- Connects a motor's copper cooling coil to the user's hose fitting at the underside of a servo's case; one for inlet, one for outlet, so 200 a year.
- Datum: underside of the case floor; heights upward in mm.
- Coil tube: copper, 4.6 outside, 2.6 bore, coming straight down and ending at height 18.
- Floor: plastic, 6 thick. One port stands in a slot in it, 7.4 x 12, the other in a gap 7.4 wide between the floor and the case's front wall. The floor is fitted and removed separately, from below.
- Fitting: M5 push-in, screwed in from below by the user with a spanner. Its seat must be level with the underside.
- Water at 1 bar. The joint to the tube must stay tight for good.
- Tightening the fitting must not twist the soft tube.

The tube is copper and the joint permanent, so soldering suits, and brass solders well and turns quickly. The port is 24 mm long: from the underside to the tube's end at 18, plus a socket 6 mm deep.

That socket is 4.7 mm wide, which leaves 0.05 mm all round for solder to creep in. Outside, the barrel is 6 mm.

The lower 8 mm is a hexagon, 7.3 mm across flats. It stands in the 7.4 mm slot or gap, whose sides stop it from turning on under the spanner, yet the floor can still be drawn off downward. A 7 mm hexagon would have 0.2 mm of play a side and turn over 6° before its corners catch, and the soft tube would be twisted as far. At 7.3 mm the play is 0.05 mm a side, which the floor needs to slide off; the port, and the tube with it, can still turn by just under 2°. The floor only goes on if the flats stand as true as that to the slot and the gap, so a jig holds the ports by their flats while they are soldered. The hexagon also leaves 1.15 mm of wall round the M5 thread.

The thread is 6 mm deep from the lower face. A 3 mm bore joins it to the socket, wider than the tube's own 2.6 mm, so the port does not throttle the flow. The finished part is tinned.

The part in build123d (millimetres):

```python
"""Water port. Origin: the middle of its mouth."""

from math import hypot
from build123d import *

DOWN = (Align.CENTER, Align.CENTER, Align.MAX)
PITCH = {2.5: 0.45, 3: 0.5, 4: 0.7, 5: 0.8}
EDGE = 0.3  # chamfer of small pieces
LEG_END = 18
PORT_D, PORT_HEAD_D, PORT_HEX, PORT_HEAD_H, PORT_THREAD, PORT_BORE, PORT_SOCKET = 6, 8, 7.3, 8, 6, 3, (4.7, 6)  # the hexagon turns under 2 degrees in the floor's 7.4 slot
PORT_L = LEG_END + PORT_SOCKET[1]


def chamfered(points):
    """A closed outline; a corner with a third number is cut back so far along both its edges."""
    out = []
    for before, p, after in zip([points[-1], *points], points, [*points[1:], points[0]]):
        for q in (before, after) if len(p) > 2 else ():
            share = p[2] / hypot(q[0] - p[0], q[1] - p[1])
            out.append((p[0] + (q[0] - p[0]) * share, p[1] + (q[1] - p[1]) * share))
        out += [p] if len(p) == 2 else []
    return out


def half_section(*points):
    """The sketch of a turned piece from (radius, z) or (radius, z, chamfer)."""
    with BuildSketch(Plane.XZ) as sketch:
        with BuildLine():
            Polyline(*chamfered(points), close=True)
        make_face()
    return sketch.sketch


def drill_depth(size, depth):
    """How deep the tap drill goes for a blind thread."""
    return depth + 3 * PITCH[size]


def tapped_hole(size, depth):
    """A blind thread at the current places, with its tap drill's run-out."""
    Cylinder(size / 2, depth, align=DOWN, mode=Mode.SUBTRACT)
    Cylinder((size - PITCH[size]) / 2, drill_depth(size, depth), align=DOWN, mode=Mode.SUBTRACT)


socket_d, socket_l = PORT_SOCKET
with BuildPart() as port:
    revolve(half_section((PORT_BORE / 2, 0), (PORT_HEAD_D / 2, 0, EDGE), (PORT_HEAD_D / 2, PORT_HEAD_H), (PORT_D / 2, PORT_HEAD_H), (PORT_D / 2, PORT_L),
                         (socket_d / 2, PORT_L), (socket_d / 2, PORT_L - socket_l), (PORT_BORE / 2, PORT_L - socket_l)))
    with BuildSketch():
        Circle(PORT_HEAD_D)
        RegularPolygon(PORT_HEX / 2, 6, major_radius=False, mode=Mode.SUBTRACT)
    extrude(amount=PORT_HEAD_H, mode=Mode.SUBTRACT)
    with Locations(Rot(X=180)):
        tapped_hole(5, PORT_THREAD)

result = port.part
```
